Make the negative contact for a toy's AA cell: it presses on the cell's flat base with 2.5 to 5 N and carries up to 1.3 A. It is held in an end wall 1.8 mm thick, in a notch open at the top whose ribs stand 4.7 mm apart, and a recess 11.4 mm wide surrounds the notch on the inside. The cell's base stands 5.2 to 6.5 mm from the recess's floor, depending on the cell; outside the wall a child twists a bare lead onto the contact. Yearly need: 100,000.

One length of 0.7 mm spring steel wire does it all: terminal, fixing and spring. It is coiled and then nickel plated for a sound contact.

Outside the wall the wire starts as an open eye for the lead. Six close turns, 4.9 mm across, form a neck that the ribs bite by 0.1 mm on each side. Flat half turns then spread out against the recess's floor, and from them a cone rises to the cell.

The cone's rate is 79,000 × 0.7⁴/(32 × 509) = 1.16 N/mm, where 509 mm³ is the sum of its half turns' cubed radii. Free, it reaches 8.9 mm from the floor. The shortest cell presses it 2.4 mm (2.8 N), the longest 3.7 mm (4.3 N). The shear stress is then at most 16 × 4.3 × 5.1/(π × 0.7³) = 326 MPa, low for spring wire.

The model, in CadQuery:

```python
"""Minus contact."""

import math
import cadquery as cq

TROUGH_Y = (-25.5, 34.5)
TROUGH_END_WALL = 1.8
CELL_L = 50.3
CONTACT_WIRE = 0.7
CONTACT_EYE = (300, 1.7)  # degrees, radius
NECK_R = 2.1
NECK_TURNS = 6
NECK_PITCH = 0.75
SPIRAL_RADII = (2.7, 3.3, 4, 4.6)  # half turns
CONE_RADII = (5, 5.1, 4.5, 4, 3.5, 3, 2.5, 2.2)  # half turns
MINUS_PRELOAD = 3.3
PLUS_PRELOAD = 0.2
CELL_BASE = TROUGH_Y[1] - TROUGH_END_WALL - CONTACT_WIRE + PLUS_PRELOAD - CELL_L
CONE_FITTED = CELL_BASE - TROUGH_Y[0] - TROUGH_END_WALL - CONTACT_WIRE
CONE_RISES = [CONE_FITTED / len(CONE_RADII) + MINUS_PRELOAD * r**3 / sum(each**3 for each in CONE_RADII) for r in CONE_RADII]
PLUS_COILS = ((360 * NECK_TURNS, NECK_R, NECK_PITCH), *((180, r, 0) for r in SPIRAL_RADII))  # degrees, radius, pitch
MINUS_COILS = (*PLUS_COILS, *((180, r, 2 * rise) for r, rise in zip(CONE_RADII, CONE_RISES)), (180, NECK_R, 0))


def xy(point):
    return point.real, point.imag


def polar(r, degrees):
    return complex(r * math.cos(math.radians(degrees)), r * math.sin(math.radians(degrees)))


NECK_START = CONTACT_WIRE / 2 - NECK_TURNS * NECK_PITCH
coils = MINUS_COILS

eye_angle, eye_r = CONTACT_EYE
points = [(eye_r * math.sin(a), -NECK_R, NECK_START - eye_r + eye_r * math.cos(a)) for a in map(math.radians, range(-eye_angle, 0, 30))]
end, z, turned = -1j * NECK_R, NECK_START, -90
for angle, r, pitch in coils:
    centre, steps = end - polar(r, turned), round(angle / 30)
    points += [(*xy(centre + polar(r, turned + angle * k / steps)), z + pitch * angle / 360 * k / steps) for k in range(steps)]
    turned, z = turned + angle, z + pitch * angle / 360
    end = centre + polar(r, turned)
curve = cq.Edge.makeSpline([cq.Vector(*point) for point in [*points, (*xy(end), z)]])
turns = len(points) // 8
path = cq.Wire.assembleEdges([curve.trim(curve.paramAt(k / turns), curve.paramAt((k + 1) / turns)) for k in range(turns)])

result = (
    cq.Workplane(cq.Plane(origin=curve.positionAt(0), normal=curve.tangentAt(0)))
    .circle(CONTACT_WIRE / 2)
    .sweep(path, transition="transformed")
)
```
